Under a drone's front arm hinge sits a structural foot, with the end of a steel key showing through it. The part wanted closes this from below and gives the screw that pulls the key tight something to pull against. Datum: the fold axis at the knuckle's underside; x outboard, y aft, z up. The axis leans 4.7°, its top outward and forward.

- The foot's underside is at z −4, and reaches from x −8.2 to 7 and from y −14.6 to 14.4. Beside it the tub's wall stands at x −8.5 and leans 3° inboard on its way down; the wall's front edge is at about y −10.
- The key, 11 × 7 mm and tapering 5.2° a side, ends 4.45 mm below the knuckle. Its long axis points 41° inboard of aft; an M1.6 thread lies 3.1 mm along it from the centre.
- A 2 mm screw must pass at (−5.7, −10.6) into the frame.
- Another screw's head, 3.8 mm across and 1.7 mm high, hangs under the foot at (−5.7, 11.4).
- The cap shows from outside and should run smoothly into the tub's wall.
- Rain and knocks; 12,000 a year.

The hinge's torque stays in the foot, so this piece needs only to clamp, cover and look tidy. PC-ABS, moulded in two plates, is enough.

It is 3 mm deep. The frame screw's head is sunk 1.7 mm, leaving 1.3 mm under it; the slot for it opens inboard, mostly ahead of the tub's front edge, so it is hidden from outboard but shows from below. The M1.6 screw stands parallel to the leaning axis. The foot's socket is drawn 0.01 mm clear of the key on each flank, so the key sinks 0.01 / tan 5.2° = 0.11 mm before it grips. A pocket in the cap only 0.15 mm deeper than the key would be too shallow: a foot socket just 0.004 mm wider on each flank, far inside moulding scatter, would use up the 0.04 mm that is left, and the key would bottom on the cap and stay loose in the foot. The pocket is therefore 0.5 mm deeper than the key, which allows the socket another 0.39 × tan 5.2° = 0.035 mm on each flank, and leaves 0.7 mm of cap over the screw's head. It is 0.1 mm clear of the key on each flank, of which 0.05 mm is left when the key has sunk 0.5 mm, so the key wedges in the foot and not in the cap.

One corner of the turned key points outboard. The side wall swells there before it draws in toward the sole, and so keeps the key covered. A recess 1.8 mm deep takes the hanging screw head. A chin, 2 mm lower at the inboard edge, leads the cap's shape toward the tub's wall. The wall leans away: beside an upright face, a gap of 0.4 mm at the foot would grow to about 0.7 mm at the chin's lower edge, and an edge 0.8 mm thick would end in a step 1.5 mm proud of the wall. So the inboard face follows the wall's lean, 0.3 mm off it, and the chin thins to 0.5 mm at its lower edge. A step of 0.8 mm is left there. The mould's upper plate forms the leaning face, and the plates part along its lower edge and down its corners.

The model, in CadQuery:

```python
"""Left hinge cap, drawn in the drone's coordinates: the brief's datum lies at (42, -65, 89.5), and the axes point the same way."""

import math
import cadquery as cq

FOOT_SCREWS = [(36.3, -75.6), (36.3, -53.6)]
CLEAR = 2.3
SMALL_CLEAR = 1.8
HINGE = (42, -65, 89.5)
HEADING, SWING, TILT, KEY_TURN = 90, 109.5, 4.7, 41
KNUCKLE_PLAY = 0.15
KNUCKLE_TAPER = 5.2
KEY = (11, 7, 4.3)
KEY_R = 1.5
KEY_SCREW = 3.1
FOOT_Z, CAP_Z = 85.5, 82.5


def tan(degrees):
    return math.tan(math.radians(degrees))


def outline(points, level):
    """A closed level wire, from corners (x, y, radius)."""
    corners, runs, edges = [cq.Vector(x, y, level) for x, y, r in points], [], []
    for k, (x, y, r) in enumerate(points):
        here = corners[k]
        u, v = (corners[k - 1] - here).normalized(), (corners[(k + 1) % len(points)] - here).normalized()
        half = math.acos(u.dot(v)) / 2
        runs.append((here + u * (r / math.tan(half)), here + (u + v).normalized() * (r / math.sin(half) - r), here + v * (r / math.tan(half))))
    for run, following in zip(runs, runs[1:] + runs[:1]):
        edges.append(cq.Edge.makeThreePointArc(*run))
        edges.append(cq.Edge.makeLine(run[-1], following[0]))
    return cq.Wire.assembleEdges(edges)


def stack(levels):
    """A solid ruled through outlines: (level, corners), ..."""
    return cq.Solid.makeLoft([outline(points, level) for level, points in levels], True)


def centred(x, y, width, length, r):
    return [(x + i * width / 2, y + j * length / 2, r) for i, j in ((-1, -1), (1, -1), (1, 1), (-1, 1))]


def pocket(x, y, width, length, r, z0, z1, draft):
    """A rounded block, of this size at z0, that narrows toward z1."""
    by = abs(z1 - z0) * tan(draft)
    return stack([(z0, centred(x, y, width, length, r)), (z1, centred(x, y, width - 2 * by, length - 2 * by, r - by))])


def screw_slot(screw, z, height):
    """A slot round a foot screw, open toward the tub."""
    x, y = screw
    return (
        cq.Workplane("XY", origin=(30, y, z))
        .box(x + 2 - 30, 4, height, centered=(False, True, False))
        .edges("|Z and >X")
        .fillet(1.95)
    )


# The hinge cartridge's shaft; +x points to the tapped hole in its key.
# The fold axis leans, so that the arm's outer end drops as it opens.
about = 180 + SWING / 2
key_place = (
    cq.Location(HINGE)
    * cq.Location((0, 0, 0), (0, 0, 1), HEADING - about)
    * cq.Location((0, 0, 0), (1, 0, 0), -TILT)
    * cq.Location((0, 0, 0), (0, 0, 1), about + KEY_TURN)
)
# The seat of the screw that draws a front cartridge's key into its taper
cap_screw_place = key_place * cq.Location((KEY_SCREW, 0, -KNUCKLE_PLAY - KEY[2] - 1.2))

# The inboard face leans with the tub's wall, 0.3 off it, down to the chin's lower edge
rim = [(33.8, -79.4, 0.8), (40.6, -78.2, 3), (48.8, -72.8, 5), (48.8, -63, 4), (39.4, -50.2, 2), (33.8, -50.2, 0.8)]
swell = [(33.71, -79.3, 0.8), (40.3, -77.9, 3), (48.2, -72.5, 5), (48.2, -63.5, 4), (39, -50.7, 2), (33.71, -50.6, 0.8)]  # it covers the corner of the cartridge's key
sole = [(33.64, -79.2, 0.8), (40, -77.7, 3), (44.6, -73.4, 3), (44, -63.5, 4), (38.7, -51.2, 2), (33.64, -51, 0.8)]
cap = cq.Workplane(obj=stack([(FOOT_Z, rim), (CAP_Z + 1.3, swell), (CAP_Z, sole)]))

# The chin that blends it into the tub's wall
cap = cap.union(cq.Workplane(obj=stack([
    (CAP_Z, [(33.64, -72.5, 0.3), (37.6, -66, 3), (37.6, -54, 2), (33.64, -51.4, 0.3)]),
    (CAP_Z - 2, [(33.54, -63, 0.2), (34.04, -62, 0.5), (34.04, -54.4, 0.5), (33.54, -53.4, 0.2)]),
])))

cap = cap.cut(screw_slot(FOOT_SCREWS[0], CAP_Z, 1.7))
cap = cap.cut(cq.Workplane("XY", origin=(*FOOT_SCREWS[0], 80)).circle(CLEAR / 2).extrude(10))

# The key's pocket is 0.5 deeper than the key and 0.1 clear of its flanks, so that the key wedges in the foot
flare = 3 * tan(KNUCKLE_TAPER)
screw_head = cq.Solid.makeCone(3.4 / 2, 3.4 / 2 + flare, 3, cq.Vector(0, 0, 0), cq.Vector(0, 0, -1))
screw_hole = cq.Solid.makeCone(SMALL_CLEAR / 2, SMALL_CLEAR / 2 + flare, 3)
by = 0.1 + 2 * tan(KNUCKLE_TAPER)
key_socket = pocket(0, 0, KEY[0] + 2 * by, KEY[1] + 2 * by, KEY_R + by, 2 - KNUCKLE_PLAY, -KNUCKLE_PLAY - KEY[2] - 0.5, KNUCKLE_TAPER)
cap = (
    cap.cut(cq.Workplane(obj=screw_head.moved(cap_screw_place)))
    .cut(cq.Workplane(obj=screw_hole.moved(cap_screw_place)))
    .cut(cq.Workplane(obj=key_socket.moved(key_place)))
)

cap = cap.cut(screw_slot(FOOT_SCREWS[1], FOOT_Z - 1.8, 1.8))
cap = cap.cut(cq.Workplane(obj=pocket(37.4, -70.25, 4.4, 4.1, 1.5, FOOT_Z, FOOT_Z - 1.7, 2)))

result = cap
```
